Each powder feed centre needs a plate near its top for the maker's and rating data, with a clear field of at least 140 × 100 mm. It goes on the flat, painted front of a service pillar. From the plate's centre the pillar extends 96 mm to the left, 129 mm to the right and 68 mm up to the roof. The place is wiped often, with cloths and compressed air. Nothing may project behind the sheet, where air lines run. It carries no load, and 200 a year are wanted.

The plate is a plain rectangle of 163 × 120 mm, larger than the 140 × 100 mm field. Centred at the given point it leaves 14.5 mm to the pillar's left edge and 8 mm below the roof.

Stainless 304 needs no coating and stands constant wiping. At 1 mm thick the plate stays flat and hardly stands out from the pillar. The four corners are rounded by 4 mm so that they don't catch cloths.

There are no screw holes. The plate weighs about 163 × 120 × 1 × 7.9 / 1,000,000 = 0.15 kg, so adhesive holds it, and nothing comes through to the air lines behind. Laser cutting gives the finished outline in one step, ready for marking.

CAD program (CadQuery, mm):

```python
"""Nameplate."""

import cadquery as cq

NAMEPLATE = (163, 120)

result = cq.Workplane("XY").rect(*NAMEPLATE).extrude(1).edges("|Z").fillet(4)
```
